This bar swings a toy robot's right arm, a door with its wheel, outward by 90°. The datum is the shoulder axis at the bar's underside, with the arm shut and the bar pointing rearward.

Both pivots are upright 2 mm steel pins; the elbow must work as 30 mm behind the shoulder. Room between the neighbours is −0.1 to 8.5 mm in height at the shoulder and −0.1 to 8.4 mm at the elbow.

A sliding yoke opens the arm. Its flat face pushes rearward by 8.8 mm, starting 5.8 mm ahead of the shoulder, on the side toward the car's middle, and its top is at −0.4 mm. Parts of the toy pass below −2.3 mm. A guide link 3 mm wide runs parallel to the bar, 4 mm outward of it when shut and from 0 to 2.5 mm up; its 4.4 mm eyes lie 6.5 mm ahead of the shoulder and 23.5 mm behind it. A wall stands 8.0 mm inward of the shoulder axis.

A torsion spring surrounds the elbow axis from 3.3 to 8.0 mm up, 4.2 mm inside and 5.0 mm outside. One leg bears on the bar's inner edge. It pulls the bar lengthwise and shuts it with up to 7.4 N mm. The arm weighs about 13 g and should not droop visibly. One per toy, 200,000 a year.

Droop decides the height. The bar fills 8.3 mm between its neighbours, so 0.1 mm of play in a pin hole tilts it by only 0.1 / 8.3 × 30 = 0.4 mm at the elbow. It can then be thin, 2.5 mm. Acetal turns on steel pins without grease and moulds in one piece with the lever.

The holes are 2.1 mm and 29.9 mm apart. The spring always pulls the bar, each pin sits 0.05 mm off centre, and the working length becomes 30 mm.

A lever 6.2 mm long points forward and inward at 135° to the bar. Its 2.8 mm post reaches 2.2 mm below the bar to meet the yoke, whose 8.8 mm stroke carries it from 45° on one side to 45° on the other.

The elbow's eye steps down to 4.0 mm for the spring, and at that height the bar stops 3.6 mm short of the axis to clear the coil. A small window pierces the bar near there.

The part in build123d (millimetres):

```python
"""Right bar.

The shoulder axis is x = y = 0, with +y rearward and +x toward the car's middle.
The bar's underside, the brief's zero height, lies at z = 17.
"""

import cmath
import math
from build123d import *

DRAFT = 0.7
PIN = 2
PIN_CLOSE = 2.1
LEAD_IN = 0.4
BAR = 30
BAR_Z, BAR_T = (17, 25.3), 2.5
BAR_WINDOW = (BAR - 7.6, BAR - 5.4, BAR_Z[0] + 1.9, BAR_Z[1] - 1.9)
TAKE_UP = (PIN_CLOSE - PIN) / 2  # the arm spring pulls the bar and pushes the guide link, so each eye lies this far off its pin
LEVER, LEVER_ANGLE, LEVER_POST = 6.2, 225, 2.8
POST_Z = (14.8, 16.6)  # where the yoke meets the bar's post, which clears the parts that pass below it
ARM_SPRING_Z = 20.3
ARM_WIRE = 0.4
ARM_COIL_R = 2.3
COIL_ROOM = 3.6


def spot(axis, u, v, w):
    """The point at w along the axis, with the two other coordinates in their order."""
    return Vector({"x": (w, u, v), "y": (u, w, v), "z": (u, v, w)}[axis])


def polar(centre, radius, degrees):
    p = complex(*centre) + cmath.rect(radius, math.radians(degrees))
    return p.real, p.imag


def whole(half):
    """An outline that is symmetric about x = 0, from its left half."""
    return (*half, *((-p[0], *p[1:]) for p in reversed(half) if p[0]))


def outline(axis, points, w, grow=0.0):
    """A closed wire of lines and corner arcs across the axis, offset outward by grow."""
    at = [complex(*p[:2]) for p in points]
    count = len(at)
    ways = [(at[(k + 1) % count] - at[k]) / abs(at[(k + 1) % count] - at[k]) for k in range(count)]
    turns = [cmath.phase(ways[k] / ways[k - 1]) for k in range(count)]
    out = -1j * grow * math.copysign(1, sum(turns))
    want = [p[2] * math.tan(abs(t) / 2) if len(p) > 2 and abs(t) > 0.01 else 0 for p, t in zip(points, turns)]
    share = [min(1, 0.9 * abs(at[(k + 1) % count] - at[k]) / (want[k] + want[(k + 1) % count] or 1e-9)) for k in range(count)]
    corners = []
    for k, (p, t) in enumerate(zip(at, turns)):
        a, b, leg = ways[k - 1], ways[k], want[k] * min(share[k - 1], share[k])
        mid = (a + b) / abs(a + b)
        flat = [p - a * leg + a * out, p + mid * (1j * leg * math.tan(t / 4) + out), p + b * leg + b * out] if leg else [p + mid * out / math.cos(t / 2)]
        corners.append([spot(axis, q.real, q.imag, w) for q in flat])
    edges = []
    for corner, following in zip(corners, corners[1:] + corners[:1]):
        edges += [Edge.make_three_point_arc(*corner)] if len(corner) > 1 else []
        edges.append(Edge.make_line(corner[-1], following[0]))
    return Wire(edges)


def prism(axis, points, a, b, draft=DRAFT, grow=0.0):
    """An outline drawn from a to b along the axis; it narrows toward b by the draft."""
    if not draft:
        return Solid.extrude(Face(outline(axis, points, a, grow)), spot(axis, 0, 0, b - a))
    return Solid.make_loft([outline(axis, points, a, grow), outline(axis, points, b, grow - abs(b - a) * math.tan(math.radians(draft)))], ruled=True)


def box(u0, u1, v0, v1, r=0):
    return tuple((u, v, r) for u, v in ((u0, v0), (u1, v0), (u1, v1), (u0, v1)))


def peg(axis, centre, d, a, b, draft=DRAFT):
    """A round boss or hole, d across at a, narrowing toward b."""
    plane = Plane(spot(axis, *centre, a), z_dir=spot(axis, 0, 0, b - a))
    if not draft:
        return Solid.make_cylinder(d / 2, abs(b - a), plane)
    return Solid.make_cone(d / 2, d / 2 - abs(b - a) * math.tan(math.radians(draft)), abs(b - a), plane)


def funnel(axis, centre, d, mouth, way, size=LEAD_IN):
    """The lead-in of a hole that runs from its mouth in that way (1 or -1) along the axis."""
    return peg(axis, centre, d + 2 * size, mouth, mouth + way * (size + 0.05), 45)


def join(*shapes):
    add(shapes, clean=False)


def cut(*shapes):
    add(shapes, clean=False, mode=Mode.SUBTRACT)


def make_left_bar():
    """Along +y from the shoulder, as it lies in the car."""
    low, high = BAR_Z
    post = polar((0, 0), LEVER, LEVER_ANGLE)
    with BuildPart() as bar:
        join(prism("z", box(-BAR_T / 2, BAR_T / 2, 0, BAR - COIL_ROOM), low, high, 0.55), peg("z", (0, 0), 4.6, low, high, 1))
        # the elbow's eye is stepped for the arm spring
        join(prism("z", whole(((BAR_T / 2 - 0.1, BAR - 8), (2.4, BAR - 3.4), (2.4, BAR))), low, ARM_SPRING_Z - 0.02, 1))
        join(peg("z", (0, BAR), 5, low, ARM_SPRING_Z - 0.02, 1), peg("z", (0, BAR), 2 * ARM_COIL_R - ARM_WIRE - 0.2, ARM_SPRING_Z - 0.1, high, 0.55))
        join(prism("z", box(0, LEVER, -1.45, 1.45), low, high - 1.3).moved(Rot(0, 0, LEVER_ANGLE)), peg("z", post, LEVER_POST + 0.3, low, high - 1.3))
        join(peg("z", post, LEVER_POST - 0.02, low, POST_Z[0], 0))
        cut(*(peg("z", (0, y), PIN_CLOSE, low, high, 0) for y in (TAKE_UP, BAR - TAKE_UP)), funnel("z", (0, TAKE_UP), PIN_CLOSE, low, 1, 0.3))
        cut(prism("x", box(*BAR_WINDOW), 3, -3, 0))
    return bar.part


result = mirror(make_left_bar(), Plane.YZ)
```
